When a drone's arms are folded, each one, about 1.4 kg with its motor, must be held by the arm beside it so that it doesn't swing on the road. The clip turns by hand on an upright M4 screw and grips a round, level 40 mm tube whose axis passes square to it, 65.5 mm from the screw's axis and at the hinge's mid-height. The base on the arm has two knuckles, 11 mm across, from 5 to 14 mm above and below mid-height; a 2 mm rubber washer on the upper one is to be squeezed to 1.6 mm, for friction. In flight the clip lies back along its own arm. Yearly need: 18,000, used outdoors and opened without tools.

Snapping on and off by hand asks for springy fingers, and a stiff arm behind them. Glass-filled nylon gives both in one moulding. The jaw wraps 228° of the tube and leaves a 36.5 mm gap, so each finger gives way by about 1.7 mm. The fingers are 14 mm wide and taper from 3.3 mm at the root to 2.2 mm, which spreads the bending along them. Flared tips open the mouth to about 50 mm and guide the tube in. I estimate 60 N to spread a finger, to be tested.

The hinge is 44 mm tall, with gaps for both knuckles and 1.6 mm for the washer. A tall hinge steadies the jaw against tilting. The arm between is a 2.2 mm web with 1.6 mm ribs, and steps 6 mm sideways to the jaw.

The model, in build123d:

```python
"""Parking clip. About its hinge; the jaw opens toward +x, and its fingers thicken toward their root."""

from math import cos, hypot, radians, sin, tan
from build123d import *

DRAFT = 0.6
ARMS = 6
PIVOT_R, PIVOT_OFFSET = 375, 33
FOLD = 113
TUBE = 40
BAND_X0 = -3
BAND_X1 = 11
CLIP_X, CLIP_Y = (BAND_X0 + BAND_X1) / 2, 38
CLIP_W, CLIP_H, CLIP_WRAP, CLIP_TIP = 11, 44, 66, 14
JAW_W, JAW_OFFSET = 14, -6
CLIP_FINGER, FINGER_TAPER = 2.6, 0.9  # mean thickness, and what it gains toward the root
CLIP_KNUCKLE, CLIP_BORE = (5, 14), 4.2
CLIP_WASHER_GAP = 1.6
RIB = 1.6


def polar(r, angle):
    return r * cos(radians(angle)), r * sin(radians(angle))


def rect(x0, x1, y0, y1):
    return [(x0, y0), (x1, y0), (x1, y1), (x0, y1)]


def cells(lines):
    """The spans between ribs that stand on the given lines."""
    return [(a + RIB / 2, b - RIB / 2) for a, b in zip(lines, lines[1:])]


def inset(points, by):
    """An anticlockwise outline moved inward, by one distance or by one for each edge."""
    lines = []
    for k, ((x0, y0), (x1, y1)) in enumerate(zip(points, points[1:] + points[:1])):
        length = hypot(x1 - x0, y1 - y0)
        a, b = (y0 - y1) / length, (x1 - x0) / length
        lines.append((a, b, a * x0 + b * y0 + (by[k] if isinstance(by, list) else by)))
    return [((c * e - b * f) / (a * e - b * d), (a * f - c * d) / (a * e - b * d))
            for (a, b, c), (d, e, f) in zip(lines[-1:] + lines[:-1], lines)]


def stack(*levels):
    """A flat-faceted solid through (z, outline) levels whose edges are parallel."""
    rings = [[(x, y, z) for x, y in points] for z, points in sorted(levels)]
    loops = [rings[0][::-1], rings[-1]]
    for low, high in zip(rings, rings[1:]):
        loops += [[low[k - 1], low[k], high[k], high[k - 1]] for k in range(len(low))]
    return Solid(Shell([Face(Wire.make_polygon(loop)) for loop in loops]))


def prism(points, z0, z1, draft=DRAFT):
    """An outline at z0 that narrows toward z1."""
    return stack((z0, points), (z1, inset(points, abs(z1 - z0) * tan(radians(draft)))))


def block(x0, x1, y0, y1, z0, z1):
    return Solid.make_box(x1 - x0, y1 - y0, z1 - z0, Plane((x0, y0, z0)))


def post(x, y, d, z0, z1, draft=0.0):
    """A round boss or hole, d across at z0, that widens toward z1."""
    base = Plane((x, y, z0), x_dir=(1, 0.4, 0), z_dir=(0, 0, z1 - z0))
    if not draft:
        return Solid.make_cylinder(d / 2, abs(z1 - z0), base)
    return Solid.make_cone(d / 2, d / 2 + abs(z1 - z0) * tan(radians(draft)), abs(z1 - z0), base)


HINGE = Pos(PIVOT_R, 0, 0)
FOLDED = HINGE * Pos(0, -PIVOT_OFFSET) * Rot(Z=-FOLD) * Pos(0, PIVOT_OFFSET)
CLIP_ANGLE = 360 / ARMS - FOLD + 90
CLIP_REACH = ((Rot(Z=360 / ARMS) * FOLDED).position - Vector(PIVOT_R + CLIP_X, CLIP_Y)).dot(Vector(polar(1, CLIP_ANGLE)))
CLIP_BENDS = (12, CLIP_REACH - 26)


def clip_plan(near, far):
    """The clip's dog-leg seen from above, so much to each side of its middle at the hinge and at the jaw."""
    line = [(-CLIP_W, 0, near), (CLIP_BENDS[0], 0, near), (CLIP_BENDS[1], JAW_OFFSET, far), (2 * CLIP_REACH, JAW_OFFSET, far)]
    return prism([(x, y - w) for x, y, w in line] + [(x, y + w) for x, y, w in reversed(line)], -CLIP_H, CLIP_H, 0)


r, half, top = TUBE / 2, CLIP_W / 2, CLIP_H / 2
waist, tip = CLIP_REACH - 16, CLIP_FINGER - FINGER_TAPER * cos(radians(CLIP_WRAP))
lip = Vector(CLIP_REACH, 0) + Vector(polar(r + tip / 2, CLIP_WRAP))
edge = lambda x: top - (top - 14) * (x - half) / (waist - half)
with BuildPart() as clip:
    with BuildSketch(Plane.XZ):
        with Locations((CLIP_REACH - FINGER_TAPER, 0)):
            Circle(r + CLIP_FINGER)
        Polygon((0, -top), (half, -top), (waist, -14), (waist, 14), (half, top), (0, top), align=None)
        with Locations((CLIP_REACH, 0)):
            Circle(r, mode=Mode.SUBTRACT)
            Polygon((0, 0), polar(8 * r, -CLIP_WRAP), polar(8 * r, CLIP_WRAP), align=None, mode=Mode.SUBTRACT)
        for s in (1, -1):
            with Locations(Pos(lip.X, s * lip.Y) * Rot(Z=s * 28) * Pos(CLIP_TIP / 2, 0)):
                SlotCenterToCenter(CLIP_TIP, tip - 0.06)
    extrude(amount=JAW_W, both=True)
    add(clip_plan(half, JAW_W / 2), mode=Mode.INTERSECT)
    Cylinder(half, CLIP_H)
    # Gaps for the base's knuckles; a rubber washer squeezed in the upper one gives the hinge its friction
    add([block(-half, half + 0.6, -half, half, *z)
         for z in ((CLIP_KNUCKLE[0] - 0.3, CLIP_KNUCKLE[1] + CLIP_WASHER_GAP), (-CLIP_KNUCKLE[1], 0.3 - CLIP_KNUCKLE[0]))], mode=Mode.SUBTRACT)
    Hole(CLIP_BORE / 2)
    # Ribbed web
    pockets, keep = [], (Plane.XZ * post(CLIP_REACH - FINGER_TAPER, 0, 2 * (r + CLIP_FINGER), -JAW_W, JAW_W), clip_plan(1.1, 1.1))
    for x0, x1 in cells([half + 1.5, 14.5, 22, 29.5, 37, waist - 1]):
        upper = [(x0, 0.45 * edge(x0) + RIB / 2), (x1, 0.45 * edge(x1) + RIB / 2), (x1, edge(x1) - 2.2), (x0, edge(x0) - 2.2)]
        lower = [(x0, RIB / 2), (x1, RIB / 2), (x1, upper[1][1] - RIB), (x0, upper[0][1] - RIB)]
        pockets += [(Plane.XZ * prism(points, side, -JAW_OFFSET - side)).cut(*keep).solids().sort_by(Axis.Y)[k]
                    for points in (upper, lower) for side, k in ((-JAW_W / 2, -1), (JAW_W / 2 - JAW_OFFSET, 0))]
    add(pockets + [pocket.mirror(Plane.XY) for pocket in pockets], mode=Mode.SUBTRACT)
    add([Plane.XZ * prism(rect(3.6, half + 0.7, *z), s * half, s * 1.1, 1)
         for z in ((-3.2, 3.2), (17.2, top - 1.6), (1.6 - top, -15.6)) for s in (1, -1)], mode=Mode.SUBTRACT)

result = clip.part
```
